Insulating body of a plug-in radio coil.

- Datum: centre of the flat face that meets the holder. That face is 36 mm long and 9 mm wide.
- Two contact pins, 16 mm apart along the length, have shanks 6 mm across that reach 22 mm up into this piece. Each has an M3 cross thread 18 mm up. Below the face the pins are slit, and their halves spring along the length.
- A 1 mm plate on each end carries the coil and connects to one pin through an M3 x 14 screw, 18 mm up.
- The coil, 80 mm across and 28 mm wide, rests on top, 31 mm up.
- A cover plate lies on each long side at 14 degrees from upright, widening upwards. One M3 bolt through the middle, 12.5 mm up, holds both.
- The pins must find sockets whose spacing varies slightly.
- Load: 30 N across the coil's top, 111 mm up.
- 400 a year.

The two ends of the coil must stay insulated from each other while the body takes a bending load. I mill it from phenolic laminate and drill it in a jig, which needs no mould for 400 pieces.

The section widens from 9 mm at the joint to 24.5 mm on top. This follows the side plates' slope and gives the 28 mm coil a broad seat against rocking.

Each pin sits in a 6.1 mm hole, 22.5 mm deep. The 0.1 mm of play lets the pin slip in; its screw then draws it against the outer side of the hole, so the tightened pins stand 16.1 mm apart and no longer shift. Their slit ends spring along the length and take up the slight variation in the sockets' spacing. The push gives 30 x 111 / 2 = 1.7 N m a pin, and over the 22 mm shank the pressure peaks at 6 x 1,665 / (6 x 22²) = 3.4 MPa.

A 3.2 mm hole from each end leads the plate's screw through the laminate into the pin, so one screw holds plate and pin and also makes the connection. The side plates' bolt passes between the pins with 3.3 mm of laminate on either side.

CAD program (CadQuery, mm):

```python
"""Coil plug."""

from math import radians, tan
import cadquery as cq

CLEAR = {3: 3.2, 4: 4.2}
WEDGE_L = 36
WEDGE_W = 9
WEDGE_H = 31
WEDGE_ANGLE = 14
CHEEK_BOLT = 12.5
COIL_PIN_X = (-8, 8)
INSERT_D = 6
INSERT_FLOAT = 0.5
COIL_SHANK_L = 22
PLUG_SCREW = 18


def mirrored(*half):
    """A polygon from the corners of its right half."""
    corners = [*half, *[(-x, y) for x, y in reversed(half)]]
    return cq.Workplane("YZ").polyline(corners).close()


def wedge_half(z):
    return WEDGE_W / 2 + z * tan(radians(WEDGE_ANGLE))


depth = COIL_SHANK_L
screw_z = PLUG_SCREW
screw_d = CLEAR[3]

wedge = mirrored((wedge_half(0), 0), (wedge_half(WEDGE_H), WEDGE_H)).extrude(
    WEDGE_L / 2, both=True
)
coil_pins = (
    cq.Workplane("XY")
    .pushPoints([(x, 0) for x in COIL_PIN_X])
    .circle((INSERT_D + 0.1) / 2)
    .extrude(depth + INSERT_FLOAT)
)
plug_screws = (
    cq.Workplane("YZ", origin=(3, 0, screw_z))
    .circle(screw_d / 2)
    .extrude(WEDGE_L - 3)
    .mirror("YZ", union=True)
)
cheek_bolt = (
    cq.Workplane("XZ", origin=(0, 0, CHEEK_BOLT))
    .circle(CLEAR[3] / 2)
    .extrude(WEDGE_L, both=True)
)

result = wedge.cut(coil_pins).cut(plug_screws).cut(cheek_bolt)
```
